A sheet hood arches over a robot's brush, with a spray pipe along its front lip. Each end of the hood needs a closing piece, welded on: 400 a year. Datum: the centre of the hood's arc, in side view.

- Hood: outer radius 120, 1.5 thick, from 49 degrees behind the crown to 46 ahead. At the rear it bends down a beam's face, 93.6 behind the datum, from 73.5 above it.
- Pipe: 20 outside, 10 bore, centre 108.5 out at 46 degrees ahead. It ends level with the hood, and its bore is open there. Water stands in it at 6 bar.
- Brush: its axis is 13.9 behind and 32.5 above the datum. It ends 8 mm inside the hood's end, but its 20 mm shaft passes your part, and the whole brush is fitted from below. At one end its two driving dogs, out to 30 from the axis, also stand 1.5 past the hood's end.

People lean on the lip with 100 N.

The piece does two jobs: it ties the pipe to the hood's end, and it caps the pipe. Even if the water creeps out to the weld round the pipe's 20 mm, six bar is only 188 N there, and bends a 2 mm plate with about 11 MPa. So it is a flat laser-cut blank of 2 mm 5052-H32, which welds well to the hood and the pipe.

The outer edge follows the hood's outside, down to the beam's face. The front end is rounded at 11.5 about the pipe's centre, which leaves a 1.5 ledge round the pipe for a tight weld. The hood would cover that ledge where it lies on the pipe, so both pieces are first welded to the pipe, all round, and tested under pressure; then the hood goes on, its corners filed to clear the weld.

The inner edge is an arc of radius 97, so the piece is a band 23 wide. A full end plate would block the shaft when the brush comes up from below; the band stays some 50 above the shaft, and some 30 clear of the dogs. It still stiffens the hood's open end against a hand on the lip.

Being flat, the same blank serves both ends.

The part in OpenSCAD (millimetres):

```openscad
// Hood cheek.
//
// Drawn where it sits on the robot, x forward and z up: the brief's datum, the hood's centre, is at x 438.6, z 17.5. The plate's middle is at y 0.

$fn = 360;

TUBE_W = 30;
BEAM_X = 330;
BEAM_FRONT = BEAM_X + TUBE_W / 2;
HOOD_T = 1.5;
HOOD_R = 120;
HOOD_BEND_R = 3;
HOOD_KNEE_Z = 91;
HOOD_FLAT = 3;
HOOD_FROM = -49;  // degrees from the crown
HOOD_TO = 46;
CHEEK_T = 2;
PIPE_D = 20;

// In side view: r from a centre, so many degrees forward of straight up.
function polar(r, degrees) = r * [sin(degrees), cos(degrees)];

// Points along an arc, without its end point.
function arc(centre, r, from, to) =
    let (n = ceil(abs(to - from) * $fn / 360))
    [for (i = [0 : n - 1]) centre + polar(r, from + (to - from) * i / n)];

HOOD_KNEE = [BEAM_FRONT + HOOD_T + HOOD_BEND_R, HOOD_KNEE_Z];
HOOD_CENTRE = HOOD_KNEE + polar(HOOD_T + HOOD_BEND_R - HOOD_R, HOOD_FROM) + polar(HOOD_FLAT, HOOD_FROM + 90);
PIPE = HOOD_CENTRE + polar(HOOD_R - HOOD_T - PIPE_D / 2, HOOD_TO);

wide = PIPE_D + 2 * HOOD_T;
inner = HOOD_R - wide;
flat = HOOD_KNEE + polar(HOOD_BEND_R + HOOD_T, HOOD_FROM);
heel = [BEAM_FRONT, HOOD_CENTRE.y + sqrt(pow(inner, 2) - pow(HOOD_CENTRE.x - BEAM_FRONT - 12, 2))];
toe = heel + [12, 0];
toe_angle = atan2(toe.x - HOOD_CENTRE.x, toe.y - HOOD_CENTRE.y);

module cheek() {
    rotate([90, 0, 0])
        linear_extrude(CHEEK_T, center = true)
            polygon(concat(
                [toe, heel],
                arc(HOOD_KNEE, HOOD_BEND_R + HOOD_T, -90, HOOD_FROM),
                [flat],
                arc(HOOD_CENTRE, HOOD_R, HOOD_FROM, HOOD_TO),
                arc(PIPE, wide / 2, HOOD_TO, HOOD_TO + 180),
                arc(HOOD_CENTRE, inner, HOOD_TO, toe_angle)
            ));
}

cheek();
```
